- Job: closes the wrist end of a soft exercise glove and pads the skin under a strap that carries a small air box.
- Datum: the centre of the glove's wrist edge, x toward the elbow.
- Glove: its edge at x = 0 is a rounded oblong, 65 mm wide and 36 mm high outside, with 16 mm corners. The two are sewn together all round.
- Strap: 38 mm wide, centred at x = 21 mm, wound round the outside. Its fixed end is sewn on at the thumb's side, at half height.
- Wearer: wrists of 150 to 200 mm round, often with numb skin, bare under the cuff.
- Load: the strap's pull and a box of about 30 g on the back of the wrist.
- Needed: 30 a year.

The cuff has to fit wrists from 150 to 200 mm without pressing a ridge into skin that may not feel it. I use rib knit 1 mm thick. A blank cut to the oblong that the glove's edge sets is 171 mm round, and measures 168 mm inside. On the smallest wrist that leaves 18 mm of slack, and the strap presses it into a fold: three layers of knit instead of one, a ridge 2 mm high on skin that may not feel it. So I cut the blank only 148 mm round, and have it stretched evenly onto the glove's edge as it is sewn. It measures 145 mm inside when slack, and stretches by 3% on the smallest wrist and 38% on the largest, which rib knit takes. On small wrists it gathers the glove's edge into small, even ripples, 2 mm clear of the strap. The model below shows the cuff on a wrist of 168 mm, stretched by 16% to the glove's oblong.

It is 42 mm long: the 38 mm strap lies wholly on knit, with 2 mm to spare on each side.

The blank is a plain rectangle cut on the laser, laid round a wrist form and closed by one flatlock seam. The edges butt instead of lapping, so the seam stays flat. It runs under the wrist, in the middle, away from the box and from the strap's sewn end.

CAD program (FreeCAD, mm):

```python
"""Cuff. The origin is its middle, 21 mm from the glove's edge toward the elbow; z points to the back of the wrist."""

import FreeCAD as App
import Part
from FreeCAD import Vector

CUFF_T = 1
CUFF_L = 42
CUFF_W, CUFF_H, CUFF_R = 65, 36, 16  # as stretched onto the glove's edge; the blank is cut only 148 round
SEAM_GAP = 0.2


def rounded_box(width, height, radius):
    """A box of the cuff's length, centred on the origin, with its edges along x rounded."""
    box = Part.makeBox(CUFF_L, width, height, Vector(-CUFF_L / 2, -width / 2, -height / 2))
    return box.makeFillet(radius, [e for e in box.Edges if e.BoundBox.XLength > CUFF_L / 2])


outer = rounded_box(CUFF_W, CUFF_H, CUFF_R)
inner = rounded_box(CUFF_W - 2 * CUFF_T, CUFF_H - 2 * CUFF_T, CUFF_R - CUFF_T)
seam = Part.makeBox(CUFF_L, SEAM_GAP, 4 * CUFF_T,
                    Vector(-CUFF_L / 2, -SEAM_GAP / 2, -CUFF_H / 2 - 2 * CUFF_T))  # the seam

result = outer.cut(inner).cut(seam)
Part.show(result)
```
